A truck's control box needs a panel for its electronics, to be wired on the bench and then put in through the back. Datum: the box floor's top on the centre line; Y sideways, Z up; mm.

- Back opening: 604 wide, 293 high, with 30 mm corners at the top.
- Fixing: three M4 screws up through the floor, at Y 0 and ±220. The mounting face stands 20 in front of their line.
- Rail for modules: M4 at Y ±250, Z 72.
- Computer: four M4, 206 x 80 apart, about (-130, 204).
- Circuit board: four press-in standoffs for 4.2 holes, 100 x 70 apart, about (130, 197).
- Cables pass to the front at Z 135 and Y -250, 20 and 250, through grommets for 30 mm holes.
- Equipment: 4.2 kg, jolted at up to 3 g.
- 300 a year, dry indoor air.

An L of sheet steel is enough: an upright face for the equipment and a foot for the three screws. It is laser-cut from 4 mm S235, bent once, tapped and zinc plated.

The face is 550 mm wide and 277 mm high, so the wired panel passes the back opening with 27 mm at each side and 16 mm above. The foot is 36 mm long and points to the back, with its threads over the floor's holes.

The thickness serves the threads and the stiffness. M4 screws get 4 mm of thread, so nobody has to hold nuts behind a wired panel. The top edge is free, so the bend carries the jolts. The equipment's weight sits about 130 mm up, and the face adds its own 4.7 kg at 140 mm. That is (4.2 x 0.13 + 4.7 x 0.14) x 9.81 x 3 = 35 N m, or 24 MPa across the full width, a tenth of the steel's yield.

Three 30 mm holes take the cables' grommets, one near each end and one near the middle.

CAD program (CadQuery, mm):

```python
"""Gear plate, drawn in the truck's place: X to the back, Y sideways, Z up from the ground.

The box floor's top is at Z 1108, and the line of the three floor screws at X 270.
"""

import cadquery as cq

SIDES = (-1, 1)
BOX_LOW = 1100
FLOOR_T = 8
GEAR_PLATE_X, GEAR_PLATE_T, RAIL_Z, WIRING_Z = 250, 4, 1180, 1243
COMPUTER_AT, BOARD_AT, BOARD_HOLES, STANDOFF_HOLE = (-130, 1312), (130, 1305), (100, 70), 4.2


def grid(a, b):
    return [(s * a / 2, t * b / 2) for s in SIDES for t in SIDES]


GEAR_PLATE_SCREWS = [(GEAR_PLATE_X + 20, y) for y in (-220, 0, 220)]
RAIL_SCREWS = [(s * 250, RAIL_Z) for s in SIDES]
COMPUTER_SCREWS = [(COMPUTER_AT[0] + y, COMPUTER_AT[1] + z) for y, z in grid(206, 80)]
BOARD_SCREWS = [(BOARD_AT[0] + y, BOARD_AT[1] + z) for y, z in grid(*BOARD_HOLES)]
GROMMETS = [(y, WIRING_Z) for y in (-250, 20, 250)]

x, low = GEAR_PLATE_X - GEAR_PLATE_T, BOX_LOW + FLOOR_T
bend = 4  # inside radius
outer = bend + GEAR_PLATE_T

# Bent strip, seen from the side
part = (
    cq.Workplane("XZ")
    .moveTo(x, 1385)
    .lineTo(x, low + outer)
    .tangentArcPoint((x + outer, low), relative=False)
    .lineTo(x + 36, low)
    .lineTo(x + 36, low + GEAR_PLATE_T)
    .lineTo(x + outer, low + GEAR_PLATE_T)
    .tangentArcPoint((GEAR_PLATE_X, low + outer), relative=False)
    .lineTo(GEAR_PLATE_X, 1385)
    .close()
    .extrude(275, both=True)
)

# Floor screws
part = (
    part.copyWorkplane(cq.Workplane("XY", origin=(0, 0, low)))
    .pushPoints(GEAR_PLATE_SCREWS)
    .circle(4 / 2)
    .cutBlind(GEAR_PLATE_T)
)

# Screws and cable holes in the upright wall
part = (
    part.copyWorkplane(cq.Workplane("YZ", origin=(x, 0, 0)))
    .pushPoints(RAIL_SCREWS + COMPUTER_SCREWS)
    .circle(4 / 2)
    .cutBlind(GEAR_PLATE_T)
    .pushPoints(BOARD_SCREWS)
    .circle(STANDOFF_HOLE / 2)
    .cutBlind(GEAR_PLATE_T)
    .pushPoints(GROMMETS)
    .circle(30 / 2)
    .cutBlind(GEAR_PLATE_T)
)

result = part
```
